Two brackets hang a 44 mm square power strip in a 19-inch rack. Measured from the strip's middle, the bracket sits on an end face at 217.5 mm and reaches the panel's edge at 241.3; the panel is 43.6 high and flush with the strip's front, its M6 screws stand at 232.55 with 31.75 between them, and the rack's post begins at 225. Two 3.5 mm screws with 7 mm washers hold the bracket, 17 mm either side of the end face's centre, where a cord bushing 17 across also comes through; the user must be able to turn the strip by quarter turns about that centre, using the same brackets. A plug pushed in at the last outlet loads one bracket with 125 N toward the rack, indoors, and 100,000 are needed a year.

An angle from sheet is enough here: DC01 steel, 1.5 mm, pierced and bent in a die, then tumbled and nickel plated.

For the quarter turns, the leg has four 3.9 mm holes on one circle of 17 mm radius, round an 18 mm hole for the bushing. The hole nearest the bend leaves no room for a washer, so it opens into a 7 mm window through the bend.

The window makes the bend the weakest place. The neck is 31 wide, so 24 mm remain, with a section modulus of 24 x 1.5^2 / 6 = 9 mm3. The post's edge bears about 7 mm from the middle of the leg's sheet, and 125 N then gives 97 MPa. Soft DC01 may yield from 140.

The flange has three slots, 15 x 7.2 mm at half the rack's 31.75 spacing. Their length takes up differences between racks.

CAD program (OpenSCAD, mm):

```openscad
// Ear. The leg lies on z = 0 round the cord; four screw places let it be turned by quarters.

$fn = 96;

SIDE = 44;
HOUSING_L = 429;
SCREW_R = 17;  // end screws, from the middle of the section
MID = SIDE / 2;
CAP_T = 3;
END_X = HOUSING_L / 2 + CAP_T;
PANEL_W = 482.6;
EAR_H = 43.6;
EAR_T = 1.5;
EAR_R = 0.8;
EAR_CORNER = 4;
SLOT_L = 15;
SLOT_W = 7.2;
SLOTS_APART = 462;
SLOT_PITCH = 31.75 / 2;
NECK_W = 31;
BEND_WINDOW = 7;
LOBE_W = 12;  // the leg is an octagon round the cord
LOBE_R = 3;
SCREW_HOLE = 3.9;
EAR_CORD_HOLE = 18;
EAR_OUT = PANEL_W / 2 - END_X;
SLOT_Z = SLOTS_APART / 2 - END_X;
BEND_X = MID - EAR_T - EAR_R;
eps = 0.01;

// One side of the ear's leg as [x, y], from its far end to the neck.
function leg_edge() =
    let (top = EAR_H / 2, lobe = LOBE_W / 2, neck = NECK_W / 2)
    [[-top, lobe], [-lobe, top], [lobe, top], [lobe + top - neck, neck]];

module leg_outline() {
    // the neck runs on past the bend, so that its end is cut square
    side = concat(leg_edge(), [[BEND_X + 2 * LOBE_R, NECK_W / 2]]);
    intersection() {
        offset(r = -LOBE_R) offset(delta = LOBE_R)
            offset(r = LOBE_R) offset(delta = -LOBE_R)
                polygon(concat(
                    [for (p = side) [p.x, -p.y]],
                    [for (i = [len(side) - 1 : -1 : 0]) side[i]]
                ));
        translate([-SIDE, -SIDE]) square([SIDE + BEND_X, 2 * SIDE]);
    }
}

module leg() {
    linear_extrude(EAR_T)
        difference() {
            leg_outline();
            circle(d = EAR_CORD_HOLE);
            for (a = [0 : 90 : 270])
                rotate(a) translate([SCREW_R, 0]) circle(d = SCREW_HOLE);
            // the front place opens into the window
            translate([SCREW_R + MID / 2, 0]) square([MID, SCREW_HOLE], center = true);
        }
}

function bend_arc(r, from, to) =
    [for (i = [0 : 24]) let (a = from + (to - from) * i / 24) [r * cos(a), r * sin(a)]];

module bend() {
    strip_y = (NECK_W + BEND_WINDOW) / 4;
    outer = EAR_T + EAR_R;
    for (y = [-strip_y, strip_y])
        translate([BEND_X, y, outer])
            rotate([90, 0, 0])
                linear_extrude((NECK_W - BEND_WINDOW) / 2, center = true)
                    // both ends reach into the leg and the flange by eps
                    polygon(concat(
                        [[-eps, -outer]],
                        bend_arc(outer, -90, 0),
                        [[outer, eps], [EAR_R, eps]],
                        bend_arc(EAR_R, 0, -90),
                        [[-eps, -EAR_R]]
                    ));
}

module slots() {
    for (i = [-1 : 1])
        translate([i * SLOT_PITCH, SLOT_Z])
            hull()
                for (s = [-1, 1])
                    translate([0, s * (SLOT_L - SLOT_W) / 2]) circle(d = SLOT_W);
}

module flange() {
    flange_h = EAR_OUT - EAR_T - EAR_R;
    translate([MID - EAR_T, 0, 0])
        rotate([90, 0, 90])
            linear_extrude(EAR_T)
                difference() {
                    hull() {
                        translate([-EAR_H / 2, EAR_OUT - flange_h])
                            square([EAR_H, flange_h - EAR_CORNER]);
                        for (s = [-1, 1])
                            translate([s * (EAR_H / 2 - EAR_CORNER), EAR_OUT - EAR_CORNER])
                                circle(r = EAR_CORNER);
                    }
                    slots();
                }
}

union() {
    leg();
    bend();
    flange();
}
```
